Each pole of our circuit breaker has an arc chute: a stack of steel plates held between two side walls. Design the wall. Two per pole and three poles make 12,000 a year.

Heights start at the ledge on which the chute stands, lengths at the chute's middle, positive to the rear. Eighteen plates, 1.5 mm thick, fan out from a centre 443 mm below the ledge, 0.6° apart, from 5.4° forward to 4.8° rearward. On each flank a plate has two tabs, 10 mm high, centred 471 and 511 mm from the fan's centre; their ends are peened over outside the wall. A 5 mm baffle lies 89.5 mm up, with 20 mm tabs at -34, 0 and 34.

The plates' shoulders stand 37.5 mm from the pole's middle, the chamber's wall at least 42 mm, and the peened heads need 1.2 mm. The chamber runs from -54 to 55 and is 98 mm high under its cover, but 97.5 mm at its ends, where the mould's draft lifts the ledge. An 80 kA arc burns between the plates for milliseconds, and its gas presses outward.

An arc next to the wall rules out metal and most thermoplastics. GPO-3 laminate resists arc and tracking, and it can stand the peening of steel tabs against it.

Between shoulder and chamber there are 4.5 mm. A 3 mm wall plus the 1.2 mm heads leaves 0.3 mm, so gas pressure soon backs the chute on the chamber itself. The outline, 108 x 97.5 mm, fills the chamber with 0.5 mm to spare at each end, and the cover holds it down.

There are 36 plate slots, each 1.7 mm wide for a 1.5 mm tab. A cutter leaves round ends, so I make them 11.1 mm long; the tab's square corners then fit without filing. The three baffle slots follow the same rule, 24 x 5.2 mm. The baffle isn't peened; it is trapped between the two walls.

At the lower row only 3.2 mm of laminate stands between neighbouring slots. Routing cuts these webs gently, and the fan's angles cost nothing in a program.

The model, in CadQuery:

```python
"""Chute cheek, a side wall of the arc chute.

The ledge lies at z = 254 and the chute's middle at y = 240; +y is the rear, and x = 0 the middle of the wall's thickness.
"""

import cadquery as cq

CASE_Z = (54, 352)
LEDGE_Z = (238, 254)
CHUTE_CHEEK_T = 3
ARC_PLATES = 17
ARC_PLATE_T = 1.5
ARC_FAN = 0.6
ARC_RADIUS = 455
CHUTE_Y = 240
ARC_TAB = 10
ARC_FOOT, ARC_TABS = 266, (16, 56)
BAFFLE_Z = 343.5
BAFFLE_T = 5
BAFFLE_TAB = 20
BAFFLE_TABS = (-34, 0, 34)

ARC_CENTRE = (CHUTE_Y, ARC_FOOT - ARC_RADIUS)


def make_chute_cheek():
    y0, y1 = CHUTE_Y - 53.5, CHUTE_Y + 54.5
    z0, z1 = LEDGE_Z[1] + 0.5, CASE_Z[1]
    piece = (
        cq.Workplane("XY", origin=(0, (y0 + y1) / 2, (z0 + z1) / 2))
        .box(CHUTE_CHEEK_T, y1 - y0, z1 - z0)
        .edges("|X")
        .fillet(2)
    )

    # 17 slots and one more for the foremost plate, in each of two rows
    width = ARC_PLATE_T + 0.2
    first = 90 - (ARC_PLATES - 1) / 2 * ARC_FAN
    for z in ARC_TABS:
        slots = (
            cq.Workplane("YZ", origin=(-2, *ARC_CENTRE))
            .polarArray(ARC_RADIUS + z, first, ARC_FAN, ARC_PLATES + 1, fill=False)
            .slot2D(ARC_TAB - 0.6 + width, width)
            .extrude(4)
        )
        piece = piece.cut(slots)

    width = BAFFLE_T + 0.2
    slots = (
        cq.Workplane("YZ", origin=(-2, CHUTE_Y, BAFFLE_Z))
        .pushPoints([(y, 0) for y in BAFFLE_TABS])
        .slot2D(BAFFLE_TAB - 1.2 + width, width)
        .extrude(4)
    )
    return piece.cut(slots)


result = make_chute_cheek()
```
